- Needed: 400 hubs a year for the driven wheels of an indoor robot of 35 kg with payload.
- Datum: the inner face, which rests on an 18 mm spacer ring.
- Shaft: 12 mm h6, reaching 14 mm past the datum, with an M4 thread in its end. Its round-ended 4 x 4 x 12 mm key stands 1.5 mm above the shaft.
- A 20 mm washer under the end screw must clamp the hub, not the shaft.
- Tyre: rubber, bonded on, 109 mm inside, 125 mm outside and 32 mm wide.
- Loads: 126 N radial in the middle of the tread; 6 N m peak torque.
- The wheel is pulled off by hand for a tyre change.

Everything that matters here is round and concentric, so the hub is turned from 6061 bar, with bore and recess cut in one chucking.

The rim is 109 mm across and 32 mm wide, as the tyre asks, and 5 mm thick. The web lies at the inner side, close to the shaft's bearings, and is 15 mm thick. The shaft ends 1 mm short of its outer face, so the washer presses on the hub.

The bore is 12 H7, a sliding fit for removal by hand. A broached keyway carries the torque: 6 N m at a 6 mm radius is 1,000 N, on 1.5 × 8 mm of straight key flank 83 MPa, which 6061-T6 bears easily.

Six 22 mm holes in the web remove about 92 g and leave 11 mm between neighbours and 5.5 mm to the rim.

The model, in FreeCAD:

```python
"""Wheel hub."""

import FreeCAD as App
import Part
from FreeCAD import Vector

CHAMFER = 0.5
WHEEL_D = 125
WHEEL_W = 32
TREAD_T = 8
RIM_D = WHEEL_D - 2 * TREAD_T
RIM_T, WEB_T, WEB_HOLES, WEB_HOLE, WEB_HOLE_R = 5, 15, 6, 22, 33
SHAFT_D = 12
KEY_B = 4
HUB_KEYWAY = 7.8


def end_circles(part, radius):
    return [e for e in part.Edges if isinstance(e.Curve, Part.Circle) and abs(e.Curve.Radius - radius) < 0.001]


hub = Part.makeCylinder(RIM_D / 2, WHEEL_W)
hub = hub.cut(Part.makeCylinder(RIM_D / 2 - RIM_T, WHEEL_W, Vector(0, 0, WEB_T)))
hub = hub.cut(Part.makeCylinder(SHAFT_D / 2, WHEEL_W))  # H7
rim_edge = max(end_circles(hub, RIM_D / 2 - RIM_T), key=lambda e: e.CenterOfMass.z)
hub = hub.makeChamfer(CHAMFER, end_circles(hub, SHAFT_D / 2) + [rim_edge])

web_hole = Part.makeCylinder(WEB_HOLE / 2, WHEEL_W, Vector(WEB_HOLE_R, 0, 0))
for i in range(WEB_HOLES):
    hub = hub.cut(web_hole.rotated(Vector(0, 0, 0), Vector(0, 0, 1), i * 360 / WEB_HOLES))
hub = hub.cut(Part.makeBox(HUB_KEYWAY, KEY_B, WHEEL_W, Vector(0, -KEY_B / 2, 0)))

result = hub.removeSplitter()
Part.show(result)
```
